The last link in a plasma generator's matching network takes the output from a tuning capacitor to the N socket on the rear panel, at up to 10 A peak and, with 100 W into electrodes of 3 − j250 Ω, 2.04 kV peak, 13.56 MHz. It starts on the top face of a 9.525 mm square brass bar at an M3 thread, the datum, and ends on the socket's 3 mm solder pin, which points forward, lies 20.3 mm below that face and has its tip 64.5 mm behind the datum. Four earthed M3 screws on an 18.3 mm square around the pin end 68.5 mm behind the datum, an insulating frame rises to 0.26 mm below the bar's top face on the way, and earthed sheet lies 11.7 mm above it; 300 a year are needed for use in room air.

High current at high frequency calls for a short conductor with plenty of surface, and 2.04 kV peak calls for distance from the earthed screws around the pin. A 12 mm wide strip of 0.61 mm copper, laser cut, bent once and silver plated, gives both.

The strip runs level from the bar, just over the insulating frame, and turns down 66.5 mm behind the datum. There the pin comes 1.4 mm through the tab, enough to solder round. The 3.2 mm hole leaves 0.1 mm all round for the solder, and the bar end has a 3.4 mm hole for its M3 screw.

The tab comes down just in front of the upper two earthed screws, which leave 18.3 − 3 = 15.3 mm between their flanks. At 12 mm wide it clears each by 1.65 mm sideways, and it stops 2 mm short of their ends, so the shortest gap is 2.6 mm. Air at about 3 kV/mm holds well over 2.04 kV across that.

The thin tab can flex, so small errors in position do not load the soldered pin heavily.

CAD program (build123d, mm):

```python
"""Output strap."""

from build123d import *

DEPTH = 260
SHEET = 1.52
CLEAR_M3 = 3.4
SHAFT_Z = 48.5
TUNE_Y = 153
FRAME_GAP = 65
BUS, BUS_Z = 9.525, 37  # rotor terminal bar
BUS_TOP = SHAFT_Z + BUS_Z + BUS / 2
STRAP_T = 0.61
STRAP_W = 12
JACK_Z = 70
JACK_PIN = 10


def to_side(side, x, y, z):
    return Plane((x, y, z), x_dir=(0, side, 0), z_dir=(side, 0, 0)).location


def folded(plane, path, width, t=SHEET, radius=None):
    """A bent strip along its middle line, half its width to each side of the plane."""
    with BuildPart() as strip:
        with BuildSketch(plane):
            with BuildLine():
                FilletPolyline(*path, radius=(radius or t) + t / 2)
            trace(line_width=t)
        extrude(amount=width / 2, both=True)
    return strip.part


reach = DEPTH - JACK_PIN + 2 - TUNE_Y - FRAME_GAP / 2
drop = BUS_TOP - JACK_Z
width = STRAP_W
eye = 3.2

with BuildPart() as strap:
    add(folded(Plane.XZ, [(-6, STRAP_T / 2), (reach - STRAP_T / 2, STRAP_T / 2), (reach - STRAP_T / 2, -drop - 6)], width, STRAP_T))
    Hole(CLEAR_M3 / 2)
    with Locations(to_side(1, reach, 0, -drop)):
        Hole(eye / 2, STRAP_T)

result = strap.part
```
